Between a drone's body and each of its two booms runs a short wing on two carbon spars. In hover a boom can twist these spars with 17 N m. Design the rib that passes this twist between spars and skins.

Datum, in the rib's plane: x forward, z up.
- Main spar: 22 mm, at x 17, z 210. Rear spar: 12 mm, at x -62, z 207.5.
- Skins' inner faces, as x: upper z / lower z. 61: 216.0 / 194.1. 33: 225.2 / 193.1. 11: 227.5 / 193.8. -38: 223.1 / 196.1. -66: 217.2 / 197.4. -94: 209.5 / 198.7.
- The leading-edge strip's back is at x 68. The skins meet at x -122.
- Leads to five motors pass between the spars. Their largest plug has a section of 8 x 15.6 mm, and they need two ways through.

Three ribs a side make 360 a year.

With 360 a year of a flat shape, laser-cut birch plywood, 3 mm thick, is the plain choice. The rib fills the section from the leading-edge strip to x -102, with a thin glue line under each skin.

The twist reaches it as a pair of forces on the spars, 17 N m / 79 mm = 215 N up on one and down on the other. The rib has to carry this across the gap where the leads also want to pass. The plug's diagonal is 17.5 mm, so each lead hole is 18 mm, at x -12 and x -36. That leaves a 6 mm post between them. Without the post there would be one opening 42 mm long, bridged only by strips 4 to 7 mm high, which would bend.

The spar holes are 0.2 mm over size, so that the rib can be threaded along the tubes and glued. Wood of about 4 mm or more remains over and under them. A further 16 mm hole lies at x 50.

The part in OpenSCAD (millimetres):

```openscad
// Stub rib. Hands a boom's pitching moment from the spars to the skins, so a post stays between the cable holes.

$fn = 96;

BOND = 0.18;  // epoxy line under a skin
PLAY = 0.2;  // on the width of a slot or socket
PLY = 3;
SIDES = [1, -1];  // upper, lower
WING_Z = 200;
LEADING_X = 78;
ROOT_CHORD = 200;
ROOT_UPPER = 28.5;
ROOT_LOWER = 8;
WING_WALL = 1;  // the skin
NOSE_STRIP = 5;  // the leading edge
LAP = 5;  // its rebates
RIB_INSET = WING_WALL + BOND;
TRAILING_SEAM = 0.08;
// share of the chord, of the upper height and of the lower depth
AEROFOIL = [
    [0, 0, 0], [0.004, 0.115, 0.22], [0.015, 0.235, 0.42], [0.04, 0.4, 0.65], [0.08, 0.58, 0.85],
    [0.14, 0.765, 0.98], [0.22, 0.915, 0.99], [0.33, 1, 0.88], [0.45, 0.965, 0.725],
    [0.58, 0.84, 0.555], [0.72, 0.625, 0.37], [0.86, 0.345, 0.185], [1, 0, 0]
];
SPLINE_STEPS = 24;  // between two points of the aerofoil
SPAR_X = 17;
SPAR_Z = 210;
SPAR_D = 22;
REAR_SPAR_X = -62;
REAR_SPAR_Z = 207.5;
REAR_SPAR_D = 12;
DUCTS_X = [-12, -36];  // cable holes between the spars, which pass an XT60 plug
DUCT_D = 18;
TONGUE_X = 50;
TONGUE_HOLE_D = 16;

SPARS = [[[SPAR_X, SPAR_Z], SPAR_D], [[REAR_SPAR_X, REAR_SPAR_Z], REAR_SPAR_D]];
RIB_NOSE_X = LEADING_X - NOSE_STRIP - LAP - PLAY / 2;
RIB_END_X = LEADING_X - 0.9 * ROOT_CHORD;

// Slope at the first of four points, on the cubic through them.
function end_slope(t, p) =
    [1, 1, 1] * [
        for (j = [1:3])
            let (k = j % 3 + 1, l = (j + 1) % 3 + 1)
            (p[j] - p[0]) / (t[j] - t[0])
                * (t[0] - t[k]) / (t[j] - t[k])
                * (t[0] - t[l]) / (t[j] - t[l])
    ];

// Slopes from point i to the last that keep the curvature continuous; c and g carry the elimination.
function inner_slopes(t, p, last, g, c = 0, i = 1) =
    i == len(t) - 1 ? [last] :
    let (
        h0 = t[i] - t[i - 1],
        h1 = t[i + 1] - t[i],
        w = 2 * (h0 + h1) - h1 * c,
        bend = 3 * (h1 * (p[i] - p[i - 1]) / h0 + h0 * (p[i + 1] - p[i]) / h1),
        g_i = (bend - h1 * g) / w,
        c_i = h0 / w,
        rest = inner_slopes(t, p, last, g_i, c_i, i + 1)
    )
    concat([g_i - c_i * rest[0]], rest);

// Slopes of the cubic spline that passes the points p at the parameters t.
function spline_slopes(t, p) =
    let (
        n = len(t) - 1,
        first = end_slope([for (i = [0:3]) t[i]], [for (i = [0:3]) p[i]]),
        last = end_slope([for (i = [0:3]) t[n - i]], [for (i = [0:3]) p[n - i]])
    )
    concat([first], inner_slopes(t, p, last, first));

function spline(t, p) =
    let (m = spline_slopes(t, p), n = len(t) - 1)
    concat(
        [
            for (i = [0:n - 1], k = [0:SPLINE_STEPS - 1])
                let (u = k / SPLINE_STEPS, v = 1 - u, h = t[i + 1] - t[i])
                v * v * (1 + 2 * u) * p[i] + u * u * (3 - 2 * u) * p[i + 1]
                    + h * u * v * (v * m[i] - u * m[i + 1])
        ],
        [p[n]]
    );

// The aerofoil's upper (1) or lower (-1) line at the root, from the leading edge back, inset under the outer skin.
function wing_arc(side, inset = 0) =
    let (
        high = (side > 0 ? ROOT_UPPER : ROOT_LOWER) - WING_WALL,
        steps = [for (row = AEROFOIL) sqrt(row[0])],
        points = [
            for (row = AEROFOIL) [
                LEADING_X - WING_WALL - row[0] * (ROOT_CHORD - WING_WALL),
                WING_Z + side * (high * row[side > 0 ? 1 : 2] + TRAILING_SEAM / 2 * row[0])
            ]
        ],
        slopes = spline_slopes(steps, points),
        normals = [
            for (i = [0:len(points) - 1])
                i == 0 ? [1, 0] : side * [slopes[i][1], -slopes[i][0]] / norm(slopes[i])
        ]
    )
    spline(steps, [for (i = [0:len(points) - 1]) points[i] + normals[i] * (WING_WALL - inset)]);

function mid_height(x) = (lookup(x, wing_arc(SIDES[0])) + lookup(x, wing_arc(SIDES[1]))) / 2;

// A line of the aerofoil between two x, from the front back.
function trimmed(arc, front, back) =
    concat(
        [[front, lookup(front, arc)]],
        [for (p = arc) if (p[0] < front && p[0] > back) p],
        [[back, lookup(back, arc)]]
    );

// The outline of the rib, from the leading edge's back to short of the trailing edge.
module rib_outline() {
    upper = trimmed(wing_arc(SIDES[0], RIB_INSET), RIB_NOSE_X, RIB_END_X);
    lower = trimmed(wing_arc(SIDES[1], RIB_INSET), RIB_NOSE_X, RIB_END_X);
    polygon(concat(upper, [for (i = [len(lower) - 1:-1:0]) lower[i]]));
}

module hole(diameter, place) {
    translate(place)
        circle(d = diameter);
}

// Along the aircraft: the profile reads (x, z).
rotate([90, 0, 0])
    linear_extrude(height = PLY, center = true)
        difference() {
            rib_outline();
            for (spar = SPARS)
                hole(spar[1] + PLAY, spar[0]);
            for (x = DUCTS_X)
                hole(DUCT_D, [x, SPAR_Z]);
            hole(TONGUE_HOLE_D, [TONGUE_X, mid_height(TONGUE_X)]);
        }
```
